A servo motor needs 12,000 of these shields a year to hold its rear bearing and encoder and carry a swivelling data module, sealed against splashes. From its front face (z to the rear, y up, angles from x), it centres in a register 124 H7, 5.7 deep, with four M6 x 35 screws at radius 75, 28° and every 90°, entering 11; the 52 x 15 bearing lies from z −12 to 3, slides along the axis, and is pushed forward by a wave spring 2.4 high. The encoder's spring plate is screwed down by two M3 at z 13.5, x ±38; a cover meets z 32 with four M5 at radius 73.5, −27° and every 90°; the module's 28 square foot lies at y 77, x 17, z 17, with M3 screws 22.6 apart and a 22 x 1.5 O-ring round its harness; a sensor lead passes at x 15, y 47, its plug 4 x 2.4. The bearing brings 620 N across, and the winding, which lies between radii 45.6 and 63.3, reaches back to z −12.

What matters most is that the bearing runs true to the register. I die-cast the shield in A380 and turn spigot and bearing seat in one chucking.

The hub reaches forward to z −14, just inside the winding's rear end, so the bearing takes little length behind the front face. Its bore, 52 H7, lets the outer ring slide, and the spring rests on a shoulder at z 5.4. A web 5.1 thick and eight ribs carry the hub.

The spigot is 123.96 across and has a groove for an O-ring of 1.5 cord, so the joint seals on the register and the faces still meet metal to metal.

Two posts end at z 13.5 for the spring plate. The M6 heads sit at z 24 in open pockets, and the M5 threads take the other corners. Under the module's pad, ribs keep the M3 holes blind, because they lie outside the O-ring. The sensor's hole is 10, for a grommet that its plug can pass.

CAD program (build123d, mm):

```python
"""Bearing shield."""

import functools
import math
from build123d import *

SHEET = 0.5
STATOR_SHEETS = 82  # the stack is gauged under load to within 0.25, by a sheet more or less
FRONT_L = 36
STACK_L = STATOR_SHEETS * SHEET
HOUSING_L = 32
SHIELD_L = 32
HOUSING_AT = FRONT_L + STACK_L
SHIELD_AT = HOUSING_AT + HOUSING_L
STACK_HALF, CAST_HALF = 76.5, 77
FLANK, VALLEY_R = 30, 6
SCREW_R = 75
TIE_ANGLE, SHIELD_SCREW_ANGLE = -25, 28
SHIELD_SCREW_SEAT = 24
SHIELD_POCKET_R = 6.8
COVER_SCREW_R = 73.5
COVER_SCREW_ANGLE = -27
STOCK = 0.6
DRAFT_OUT, DRAFT_IN, DRAFT_LOW = 1, 2, 4
CAST_EDGE = 1.2
SHIELD_PARTING = 1.5
ROOM_HALF, ROOM_CORNER = 73.6, 2.6
REGISTER_R = 62
REGISTER_L = 5
SHIELD_WEB, SHIELD_RIB_TOP = 4.5, 8
SENSOR_HOLE = 10
SENSOR_HOLE_AT = (15, 47)
PAD, PAD_W = 77, 30
PAD_RIB_TIP, POST_RIB_TIP = 62, 65.6  # where the flanks of a pad's free rib meet, and those of its rib beside a post
REAR_BEARING = (25, 52, 15)  # 6205
REAR_BEARING_AT = 97
WAVE_HIGH = 2.4
WAVE_AT = REAR_BEARING_AT + REAR_BEARING[2]
PLATE_AT = 122.5
PLATE_OUTER_R = 38
MODULE_AT = (126, 17)
MODULE_HOLE = 16
FOOT_SCREWS = 22.6
RING_DEPTH = 1.15
RING_SLOT = 2
THREADS = {2: (0.4, 1.6), 2.5: (0.45, 2.05), 3: (0.5, 2.5), 4: (0.7, 3.3), 5: (0.8, 4.2), 6: (1, 5), 8: (1.25, 6.8), 12: (1.75, 10.2)}
COVER_TAP = (5, 11, 12.5)
M3_TAP = (3, 6.6, 7.5)
SHIELD_HOLE = 6.6
DRILL_POINT = 140


def polar(radius, angle):
    return (radius * math.cos(math.radians(angle)), radius * math.sin(math.radians(angle)))


def turn_by(corners, angle):
    c, s = polar(1, angle)
    return [(p[0] * c - p[1] * s, p[0] * s + p[1] * c, *p[2:]) for p in corners]


def all_round(corners, count=4):
    return [p for k in range(count) for p in turn_by(corners, 360 * k / count)]


SHIELD_SCREWS = all_round([polar(SCREW_R, SHIELD_SCREW_ANGLE)])
COVER_SCREWS = all_round([polar(COVER_SCREW_R, COVER_SCREW_ANGLE)])
FOOT_HOLES = all_round([(FOOT_SCREWS / 2, FOOT_SCREWS / 2)])
PLATE_OUTER = all_round([(PLATE_OUTER_R, 0)], 2)
MODULE_PAD = Plane((MODULE_AT[1], PAD, MODULE_AT[0] - SHIELD_AT), x_dir=(1, 0, 0), z_dir=(0, 1, 0))


def rounded(corners, closed=True):
    """Each corner as (start, middle, end) of its arc; a sharp corner gives the same point three times."""
    for k, p in enumerate(corners):
        here = Vector(*p[:2])
        if len(p) < 3 or not p[2] or not closed and k in (0, len(corners) - 1):
            yield here, here, here
            continue
        back, ahead = ((Vector(*corners[i % len(corners)][:2]) - here).normalized() for i in (k - 1, k + 1))
        half = math.radians(back.get_angle(ahead)) / 2
        leg = p[2] / math.tan(half)
        yield here + back * leg, here + (back + ahead).normalized() * (p[2] / math.sin(half) - p[2]), here + ahead * leg


def outline(corners):
    """A face through corners, each rounded by its own radius."""
    arcs = list(rounded(corners))
    edges = []
    for arc, following in zip(arcs, arcs[1:] + arcs[:1]):
        if arc[0] != arc[2]:
            edges.append(Edge.make_three_point_arc(*arc))
        if arc[2] != following[0]:
            edges.append(Edge.make_line(arc[2], following[0]))
    face = Face(Wire(edges))
    return face if face.normal_at().Z > 0 else outline(corners[::-1])


def inset(corners, by):
    """The same outline, with every side moved inward."""
    points = [Vector(*p[:2]) for p in corners]
    way = math.copysign(1, sum(a.cross(b).Z for a, b in zip(points, points[1:] + points[:1])))
    moved = []
    for p, before, here, after in zip(corners, points[-1:] + points, points, points[1:] + points[:1]):
        a, b = (here - before).normalized(), (after - here).normalized()
        shift = Vector(0, 0, way).cross(a + b) * (by / (1 + a.dot(b)))
        radius = p[2] - by * math.copysign(1, way * a.cross(b).Z) if len(p) > 2 and p[2] else 0
        moved.append((here.X + shift.X, here.Y + shift.Y, radius))
    return moved


def drafted(plan, start, end, draft, edge=0):
    """A plan (corners, or a face) at height start, narrowing by the draft toward end, where its edge is rounded."""
    depth = abs(end - start)
    with BuildPart() as prism:
        if isinstance(plan, list):
            loft([Pos(0, 0, start) * outline(plan), Pos(0, 0, start + depth) * outline(inset(plan, depth * math.tan(math.radians(draft))))], ruled=True)
        else:
            extrude(Pos(0, 0, start) * plan, amount=depth, taper=draft)
        if edge:
            fillet(prism.faces().sort_by(Axis.Z)[-1].edges(), edge)
    return prism.part if end > start else prism.part.mirror(Plane.XY.offset(start))


def turned(profile):
    """A profile of (radius, z) corners, revolved about z."""
    with BuildPart() as ring:
        revolve(Plane.XZ * outline(profile), Axis.Z)
    return ring.part


def disc(radius, at=(0, 0)):
    with BuildSketch() as sketch:
        with Locations(at):
            Circle(radius)
    return sketch.face()


def drill_tip(d):
    return d / 2 / math.tan(math.radians(DRILL_POINT / 2))


def stepped_hole(d, depth, pilot, pilot_depth, lead=0.3):
    """A chamfered hole below z = 0 that ends in its pilot drill's point."""
    return turned([(0, 0), (d / 2 + lead, 0), (d / 2, -lead), (d / 2, -depth), (pilot / 2, -depth), (pilot / 2, -pilot_depth), (0, -pilot_depth - drill_tip(pilot))])


def tapped(size, depth, drilled):
    return stepped_hole(size, depth, THREADS[size][1], drilled, 0.1)


def lobes(half, flank_in=0):
    """The cross-shaped outline, half wide; its corners are rounded about the points at SCREW_R and plus or minus TIE_ANGLE, unless its flanks are set in."""
    x, y = polar(SCREW_R, -TIE_ANGLE)
    c, s = polar(1, FLANK)
    flank = x * s + y * c + half - x - flank_in
    corner = (flank - half * s) / c
    return all_round([(half, -corner, half - x), (half, corner, half - x), (flank / (s + c), flank / (s + c), VALLEY_R)])


def corner_notch(half, angle, radius, screw_r=SCREW_R):
    """A notch round a screw, its walls square to the two faces of its corner: where it leaves the side, its apex, and where it leaves the flank."""
    side = math.copysign(1, angle)
    flank = Vector(*polar(1, side * (90 - FLANK)))
    apex = Vector(*polar(screw_r, angle)) - Vector(*polar(radius / math.sin(math.radians(45 - FLANK / 2)), side * (45 - FLANK / 2)))
    reach = Vector(*lobes(half)[1][:2]).dot(Vector(flank.X, abs(flank.Y)))
    return Vector(half, apex.Y), apex, apex + flank * (reach - apex.dot(flank))


def screw_pocket(angle, radius):
    """The open pocket round a screw head, flared at its mouth."""
    side, centre = math.copysign(1, angle), Vector(*polar(SCREW_R, angle))
    on_side, apex, on_flank = corner_notch(STACK_HALF - 1.8, angle, radius)
    flare_side, flare_flank = on_side + Vector(*polar(8, -side * 55)), on_flank + Vector(*polar(8, side * (145 - FLANK)))
    return [(p.X, p.Y, r) for p, r in ((apex, radius), (on_side, 2), (flare_side, 1), (centre + (centre - apex) * 2.5, 1), (flare_flank, 1), (on_flank, 2))]


def shell_room(tie_post, other_post, half=ROOM_HALF, tie=(SCREW_R, TIE_ANGLE)):
    """The inside of a casting: it follows the outline, and leaves a post of the given radius in each corner."""
    posts = [[(p.X, p.Y, r) for p, r in zip(corner_notch(half, angle, radius, screw_r), (ROOM_CORNER, radius, ROOM_CORNER))]
             for screw_r, angle, radius in ((*tie, tie_post), (SCREW_R, SHIELD_SCREW_ANGLE, other_post))]
    return all_round([*reversed(posts[0]), *posts[1], (*lobes(half)[2][:2], VALLEY_R + CAST_HALF - half)])


def core_pin(d, at, start, end, draft=DRAFT_IN, edge=0.8):
    return drafted(disc(d / 2, at), start, end, draft, edge)


def ribs(hub, start, end):
    """Eight ribs from a hub to the wall; the rounds at their roots are left off."""
    return [drafted(turn_by([(hub, -2), (reach, -2), (reach, 2), (hub, 2)], 45 * k), start, end, DRAFT_LOW, 1) for k, reach in enumerate((ROOM_HALF + 1.5, 70) * 4)]


def pad_ribs(across, start, end):
    """The wall under a pad is thicker, and has two ribs that keep the foot's threads blind."""
    half, wall, screw, way = PAD_W / 2 + 5, 71, FOOT_SCREWS / 2, math.copysign(1, across)
    plan = [(-half, PAD - 1.5, 1.2), (-half, wall, 1.2), (-screw - 4.2, wall, 1.5), (-screw, PAD_RIB_TIP, 3.2), (4.2 - screw, wall, 1.5),
            (screw - 3.6, wall, 1.5), (screw - 2.4, POST_RIB_TIP, 2.5), (half - 2, wall - 1, 1.2), (half - 2, PAD - 1.5, 1.2)]
    return drafted([(across + way * x, y, r) for x, y, r in plan], start, end, DRAFT_IN)


def pad_blank(across, parting, end):
    """The raised seat of a foot, with its milling stock."""
    return drafted([(across + dx * (PAD_W / 2 + 0.5), y, 1.5) for dx, y in ((-1, PAD - 5), (1, PAD - 5), (1, PAD + 0.9), (-1, PAD + 0.9))], parting, end, DRAFT_OUT)


HUB_FRONT = REAR_BEARING_AT - 2 - SHIELD_AT
SPRING_SEAT = WAVE_AT + WAVE_HIGH - SHIELD_AT
POST_TOP = PLATE_AT - SHIELD_AT
SHIELD_SPIGOT_R = REGISTER_R - 0.02
SHIELD_RING_Z = -2.6
ENCODER_ROOM = shell_room(6.6, SHIELD_POCKET_R + 3, tie=(COVER_SCREW_R, COVER_SCREW_ANGLE))
POST_CORES = all_round([polar(SCREW_R - 1, SHIELD_SCREW_ANGLE - 0.6)])
SHIELD_FACE = [(88, 0), (SHIELD_SPIGOT_R, 0, 0.3), (SHIELD_SPIGOT_R, 0.4 - REGISTER_L), (SHIELD_SPIGOT_R - 0.4, -REGISTER_L), (REGISTER_R - 7, -REGISTER_L)]
SHIELD_BORE = [(33, HUB_FRONT), (REAR_BEARING[1] / 2 + 0.5, HUB_FRONT), (REAR_BEARING[1] / 2, HUB_FRONT + 0.5), (REAR_BEARING[1] / 2, SPRING_SEAT, 0.3), (19, SPRING_SEAT)]


@functools.cache
def bearing_shield_casting():
    rear, seat = SHIELD_L + STOCK, REAR_BEARING[1] / 2
    with BuildPart() as shield:
        add(drafted(lobes(CAST_HALF), SHIELD_PARTING, -STOCK, DRAFT_LOW, CAST_EDGE))
        add(drafted(lobes(CAST_HALF), SHIELD_PARTING, rear, DRAFT_OUT, CAST_EDGE))
        add(pad_blank(MODULE_AT[1], SHIELD_PARTING, SHIELD_L - 1))
        add(drafted(ENCODER_ROOM, rear, SHIELD_WEB, DRAFT_IN, 1.2), mode=Mode.SUBTRACT)
        add(pad_ribs(MODULE_AT[1], SHIELD_WEB - 0.5, SHIELD_L - 0.5))
        add(turned([(0, HUB_FRONT - STOCK), (30.2, HUB_FRONT - STOCK), (31, -STOCK, 2), (REGISTER_R - 5, -STOCK, 1.5), (REGISTER_R - 4.6, -REGISTER_L - STOCK), (REGISTER_R + 0.4, -REGISTER_L - STOCK),
                    (REGISTER_R + 0.8, -STOCK, 1), (66, -STOCK), (66, 1), (34, 1), (34, SHIELD_WEB), (30.5, SHIELD_WEB, 1.5), (30, SHIELD_RIB_TOP, 1.5), (0, SHIELD_RIB_TOP)]))  # hub and spigot
        with PolarLocations(0, 2):  # posts of the spring plate
            add(drafted(disc(4.6, PLATE_OUTER[0]), SHIELD_WEB - 1, POST_TOP + STOCK, DRAFT_LOW))
        add(ribs(28, SHIELD_WEB - 1, SHIELD_RIB_TOP - 0.5))
        add(turned([(0, HUB_FRONT - STOCK), (seat - 0.3, HUB_FRONT - STOCK), (seat - 1.1, SPRING_SEAT - STOCK, 1), (20.4, SPRING_SEAT - STOCK), (20, SHIELD_RIB_TOP), (0, SHIELD_RIB_TOP)]), mode=Mode.SUBTRACT)
        add(drafted(disc(SENSOR_HOLE / 2, SENSOR_HOLE_AT), SHIELD_WEB, -STOCK, DRAFT_LOW + 1), mode=Mode.SUBTRACT)
        with PolarLocations(0, 4):
            add(drafted(screw_pocket(SHIELD_SCREW_ANGLE, SHIELD_POCKET_R), rear, SHIELD_SCREW_SEAT, 3, 0.8), mode=Mode.SUBTRACT)
        for cover, screw, core in zip(COVER_SCREWS, SHIELD_SCREWS, POST_CORES):  # every post is cored
            add(core_pin(11.4, core, -STOCK, SHIELD_SCREW_SEAT - 5), mode=Mode.SUBTRACT)
            add(core_pin(SHIELD_HOLE + 0.4, screw, SHIELD_SCREW_SEAT - 6, SHIELD_SCREW_SEAT, edge=0), mode=Mode.SUBTRACT)
            add(core_pin(7.4, cover, -STOCK, 17.5), mode=Mode.SUBTRACT)
            add(core_pin(3.8, cover, rear, 21), mode=Mode.SUBTRACT)
    return shield.part


def ring_groove(floor, z, width):
    return turned([(floor, z - width / 2), (floor + 1.5, z - width / 2), (floor + 1.5, z + width / 2), (floor, z + width / 2)])


with BuildPart() as shield:
    add(bearing_shield_casting())
    add(turned([(SHIELD_FACE[0][0], -7), *SHIELD_FACE, (SHIELD_FACE[-1][0], -7)]), mode=Mode.SUBTRACT)
    add(turned([(0, HUB_FRONT - 2), (SHIELD_BORE[0][0], HUB_FRONT - 2), *SHIELD_BORE, (0, SPRING_SEAT)]), mode=Mode.SUBTRACT)
    add(ring_groove(REGISTER_R - RING_DEPTH, SHIELD_RING_Z, RING_SLOT), mode=Mode.SUBTRACT)
    split(bisect_by=Plane.XY.offset(SHIELD_L), keep=Keep.BOTTOM)
    split(bisect_by=MODULE_PAD, keep=Keep.BOTTOM)
    with Locations(*[Pos(*p, SHIELD_L) for p in COVER_SCREWS]):
        add(tapped(*COVER_TAP), mode=Mode.SUBTRACT)
    with Locations(*[Pos(*p, POST_TOP) for p in PLATE_OUTER]):
        Cylinder(6, 2, align=(Align.CENTER, Align.CENTER, Align.MIN), mode=Mode.SUBTRACT)
        add(tapped(*M3_TAP), mode=Mode.SUBTRACT)
    with Locations(MODULE_PAD):
        CounterSinkHole(MODULE_HOLE / 2, MODULE_HOLE / 2 + 0.3, 13, 90)
        with Locations(*FOOT_HOLES):
            add(tapped(*M3_TAP), mode=Mode.SUBTRACT)

result = shield.part
```
